This leg turns like a wheel with three feet, on the left end of a walking toy's middle axle. Distances are in mm outward from the body's centre plane.
- The feet of the neighbouring legs sweep the space out to 23.5 and come within 3 mm of this axle's centre line. Nothing may stand past 35.
- The axle is 2 mm steel with a flat, 1.6 mm across. It ends at 27.0 with a 2 mm knurl and must be covered.
- With the flat facing the tail, one foot must point straight up.
- A pinion on the axle ends at 17.4. From its face stands a key across the axle, 1.4 mm wide, 4.4 mm long and 1.6 mm high, in line with the way the flat faces. The pinion drives this leg through it.
- Each foot begins at 24.9. Its socket takes a 2.5 mm peg, opens 10.4 mm from the axle, is 3.4 mm deep and centred at 27.1, with a 1.55 mm slot toward the body.
- Up to 3.6 mN m; pushed on by thumb; 100,000 a year.

The neighbours' feet push this leg's spokes outward, so the hub has to bridge the gap. It runs from the pinion's face at 17.4 mm to 30.5 mm, and the three spokes start at 24.9 mm, 1.4 mm clear of the passing feet. At 4.8 mm across, the hub itself clears their tips by 0.6 mm.

The inner end has a slot across it, 1.55 mm wide and 1.8 mm deep. The key enters with 0.15 mm to spare at the sides and 0.2 mm at the bottom, so the faces meet first. Chamfers at the slot's mouth guide it in. The D-shaped bore sets the angle: its flat lies a quarter turn from a spoke, on the side that puts a foot straight up.

Such a long bore would scrape all the way, so it is wider at first and grips only the last 2 mm. The knurl still rubs lightly on its way in: it is 2.08 mm across its crests and the bore narrows to 2.06 mm, so for about 5 mm they overlap by 0.02 mm, against 0.09 mm in the grip. A 1 mm floor covers the axle's end.

Slot, bore and spokes all draw along the axle, so a plain two-part mould makes the leg in ABS. A 2.5 mm peg with a 1.4 mm rib holds each foot and keeps it straight.

The part in CadQuery (millimetres):

```python
"""Left middle leg.

Z points outward along the axle; Z = 0 is the spokes' inner face, 24.9 from the body's centre plane.
A spoke points to -Y and the bore's flat lies on -X: half a turn about Z brings the flat to the tail (+X) and that spoke straight up (+Y).
"""

import math
import cadquery as cq

DRAFT = 1.0
TAPER = math.tan(math.radians(DRAFT))
LEAD_IN = 0.3
ON_KNURL, KNURL_L = 0.01, 2  # a hub grips only this short knurl, whose undrawn crests stand 0.08 over the shaft; a thumb seats it
SEAT_PLAY, SEAT_GUIDE_L = 0.06, 6  # before the knurl the hub slides on its shaft
SLIP = 0.15  # a pocket, slot or socket is this much larger than what it locates
GAP = 0.2  # between faces that only pass each other
AXLE_D = 2.0
ACROSS_FLAT = 1.6  # inside the hubs the shafts are D-shaped, so each leg goes on at one angle only
MIDDLE_PINION_FACE = 17.4  # the front and rear feet sweep past that face
KEY_W, KEY_H = 1.4, 1.6
SPOKES = 3
SPOKE_OUT, MIDDLE_STEP = 18.4, 6.5
SPOKE_W, SPOKE_T, SPOKE_R, SPOKE_EDGE = 2.6, 3.8, 10.4, 0.5
HUB_D, HUB_L, HUB_MOUTH_D, HUB_MOUTH_DEPTH, HUB_FLOOR = 4.8, 5.6, 2.5, 2.5, 1.0
HUB_FACE_D, HUB_CHAMFER_L = 3.5, 0.8
TOE_PEG_D, TOE_PEG_L, TOE_PEG_Z, TOE_RIB_W = 2.5, 3.2, 2.2, 1.4


def turned(*profile):
    """A solid of revolution about Z through (r, z) points."""
    return cq.Workplane("XZ").polyline(profile).close().revolve(360, (0, 0), (0, 1))


def post(d, tip, root):
    """A round boss or core pin, d across at its tip, which widens by the draft to its root."""
    return turned((0, tip), (d / 2, tip), (d / 2 + abs(root - tip) * TAPER, root), (0, root))


def notch(width, length, mouth, end):
    """A slot, width across Y, with a lead-in along both sides of its mouth."""
    half = width / 2
    side = [(half + LEAD_IN, mouth), (half + (end - mouth) * TAPER / 2, mouth + LEAD_IN), (half, end)]
    outline = side + [(-y, z) for y, z in side[::-1]]
    return cq.Workplane("YZ").polyline(outline).close().extrude(length / 2, both=True)


def stepped_bore(d, tight, play, grip, mouth, end):
    """The (r, z) points of a hole that slides over a steel shaft d across, and grips it only along the last stretch."""
    easy = (d + play) / 2
    wide = easy + (end - mouth - SEAT_GUIDE_L - LEAD_IN) * TAPER / 2
    return [
        (wide + LEAD_IN, mouth),
        (wide, mouth + LEAD_IN),
        (easy, end - SEAT_GUIDE_L),
        (easy, end - grip - LEAD_IN),
        ((d - tight) / 2, end - grip),
        ((d - tight) / 2, end),
    ]


def d_hole(points):
    """A hole through (r, z) points, with the shaft's flat on +X."""
    mouth, end = points[0][1], points[-1][1]
    outline = [(-AXLE_D, mouth), *[(r - AXLE_D + ACROSS_FLAT, z) for r, z in points], (-AXLE_D, end)]
    flatted = cq.Workplane("XZ").polyline(outline).close().extrude(AXLE_D, both=True)
    return turned((0, mouth), *points, (0, end)).intersect(flatted)


def spoke():
    top = SPOKE_W / 2 - SPOKE_T * TAPER
    arm = (
        cq.Workplane("XZ")
        .polyline([(-SPOKE_W / 2, 0), (SPOKE_W / 2, 0), (top, SPOKE_T), (-top, SPOKE_T)])
        .close()
        .extrude(SPOKE_R)
        .edges("|Y")
        .edges(">Z")
        .fillet(SPOKE_EDGE)
    )
    peg = (
        cq.Workplane("XZ", origin=(0, -SPOKE_R, TOE_PEG_Z))
        .circle(TOE_PEG_D / 2)
        .extrude(TOE_PEG_L)
        .faces("<Y")
        .chamfer(LEAD_IN)
    )
    rib = (
        cq.Workplane("XY", origin=(0, -SPOKE_R, 0))
        .box(TOE_RIB_W, TOE_PEG_L - LEAD_IN, TOE_PEG_Z, centered=(True, False, False))
        .translate((0, LEAD_IN - TOE_PEG_L, 0))
    )  # keys the foot
    return arm.union(peg).union(rib)


inner = MIDDLE_PINION_FACE - SPOKE_OUT - MIDDLE_STEP
flat = 180

r, shoulder = HUB_D / 2, HUB_L - HUB_CHAMFER_L
leg = turned(
    (0, inner),
    (r + inner * TAPER * 0.6, inner),
    (r, 0),
    (r - shoulder * TAPER * 0.6, shoulder),
    (HUB_FACE_D / 2, HUB_L),
    (0, HUB_L),
)
for k in range(SPOKES):
    leg = leg.union(spoke().rotate((0, 0, 0), (0, 0, 1), 360 * k / SPOKES))

bore = d_hole(stepped_bore(AXLE_D, ON_KNURL, SEAT_PLAY, KNURL_L, inner, HUB_L - HUB_MOUTH_DEPTH - HUB_FLOOR))
leg = (
    leg.cut(post(HUB_MOUTH_D - 0.1, HUB_L - HUB_MOUTH_DEPTH, HUB_L))
    .cut(bore.rotate((0, 0, 0), (0, 0, 1), flat))
    .cut(notch(KEY_W + SLIP, 2 * HUB_D, inner, inner + KEY_H + GAP))
)

result = leg
```
